A medical cart of about 136 kg rolls on four swivel castors under a 4 mm steel floor plate. Two long steel ribs run under the plate from front to rear. This piece ties them together, once in line with each pair of castors and once under the stand of a lift.

- The ribs' inner faces are 400 mm apart.
- The plate's underside is 159 mm above the floor; 110 mm must stay free for sills.
- The castor stems stand 105 mm outside the piece's ends, and the wheels touch the floor up to 40 mm farther out.
- On an uneven floor two diagonal castors carry everything, 670 N each.
- If the lift jams, its stand puts 1,800 N on the middle one, through two legs 128 mm apart.
- Floors are mopped wet.
- 60 pieces a year.

The castors stand outside the ribs, so their load bends this piece. At worst it is 670 N x 145 mm = 97 N m. A jammed lift gives 900 N x 136 mm = 122 N m, so the middle one decides, and one shape serves all three places.

I use a strip of S235 on edge, 400 x 32 x 4 mm. Its section modulus is 4 x 32² / 6 = 683 mm³, which gives 179 MPa against a yield of 235 MPa, even if the floor plate gives no help. Its lower edge stays 127 mm above the floor, clear of the sills.

The strip is a plain rectangle without holes, cut by laser. It is welded to the plate and to both ribs, and coated with the frame against the wet floor.

The part in build123d (millimetres):

```python
"""Cross keel."""

from functools import cache
from build123d import *

BASE_Z = 159
BASE_T = 4
KEEL_X = 200
KEEL_DEEP = 32
ADD = Mode.ADD
HERE = Location()


def block(x0, x1, y0, y1, z0, z1, on=HERE, mode=ADD):
    with Locations(on * Pos((x0 + x1) / 2, (y0 + y1) / 2, (z0 + z1) / 2)):
        Box(abs(x1 - x0), abs(y1 - y0), abs(z1 - z0), mode=mode)


@cache
def make_cross_keel():
    """Drawn lying flat: x runs across the cart from its middle, y is the height above the floor, z the strip's thickness."""
    with BuildPart() as part:
        block(-KEEL_X, KEEL_X, BASE_Z - KEEL_DEEP, BASE_Z, 0, BASE_T)
    return part.part


result = make_cross_keel()
```
